- Stops granules thrown by a drone's spinning spreader disc from flying up toward the rotors.
- Datum: underside of the spreader's floor, on the disc's axis; z up.
- Floor: 216 mm across, with six screws, 3.5 mm, at 102 mm radius.
- A rotary gate, 180 mm across, turns just below the floor and must stay free.
- Disc: 220 mm across. Its vanes reach 107 mm radius and stand from z -29 up to z -12.
- Granules leave at about 11.5 m/s, up to 0.67 kg/s.
- The landing skids leave room for 400 mm across.
- Abrasive, salty dust; hosed daily.
- Volume: 20,000 a year.

The guard's outer edge has to hang as low as the tops of the vanes, so that granules leaving there can't climb past it. It is flat to 112 mm radius, where it is screwed on, then falls 11 mm to its edge at 170 mm. The lower edge lies at z -12.9, just below the vanes' tops at -12. Granules from the foot of the vanes can still pass under it at up to about 14° upward; whether any reach the rotors is to be tested.

Pressed sheet suits a thin cone. Aluminium 5052 forms well and resists salt, and powder coating adds to that. At 1.9 mm it is light. Even if the whole stream struck it, the force would be only 0.67 x 11.5 = 8 N.

A plain thin rim would flex, so 18 round dimples, about 2.5 mm high, are pressed into the cone to stiffen it. They bulge upward, so water can't stand in them.

The 184 mm hole leaves 2 mm round the gate. The six 4 mm screw holes are pierced after forming, so that pressing can't pull them out of place.

CAD program (build123d, mm):

```python
"""Guard ring. Here z 0 is the lower face of its flat, 1.9 mm below the floor's underside."""

import math
from build123d import *

BODY_SCREW_R = 102
GUARD_D, GUARD_BORE, GUARD_FLAT, GUARD_DROP, GUARD_THICK, DIMPLES, DIMPLE_R = 340, 184, 112, 11, 1.9, 18, 148


def polar(r, angle, z=0):
    return Vector(r * math.cos(math.radians(angle)), r * math.sin(math.radians(angle)), z)


def circle_of(r, count, z=0, first=0):
    return [polar(r, first + k * 360 / count, z) for k in range(count)]


def make_ring(bore, d, thick):
    with BuildPart() as ring:
        with BuildSketch():
            Circle(d / 2)
            Circle(bore / 2, mode=Mode.SUBTRACT)
        extrude(amount=thick)
    return ring.part


def guard_form(rise):
    """All that lies under the guard's lower face (rise 0) or its upper face."""
    fall, ball = GUARD_DROP / (GUARD_D / 2 - GUARD_FLAT), 36
    with BuildPart() as form:
        with BuildSketch(Plane.XZ) as outline:
            Polygon((0, -50), (GUARD_D / 2 + 20, -50), (GUARD_D / 2 + 20, rise - GUARD_DROP - 20 * fall), (GUARD_FLAT, rise), (0, rise), align=None)
            fillet(outline.vertices().filter_by(lambda v: abs(v.X - GUARD_FLAT) < 1), 12 + rise)
        revolve(axis=Axis.Z)
        add([Pos(p) * Solid.make_sphere(ball + rise, angle1=40) for p in circle_of(DIMPLE_R - 6, DIMPLES, 3 - ball - (DIMPLE_R - GUARD_FLAT) * fall, 10)])
    return form.part


with BuildPart() as guard:
    add(guard_form(GUARD_THICK))
    add(guard_form(0), mode=Mode.SUBTRACT)
    add(Pos(0, 0, -30) * make_ring(GUARD_BORE, GUARD_D, 60), mode=Mode.INTERSECT)
    with PolarLocations(BODY_SCREW_R, 6):
        Hole(2)

result = guard.part
```
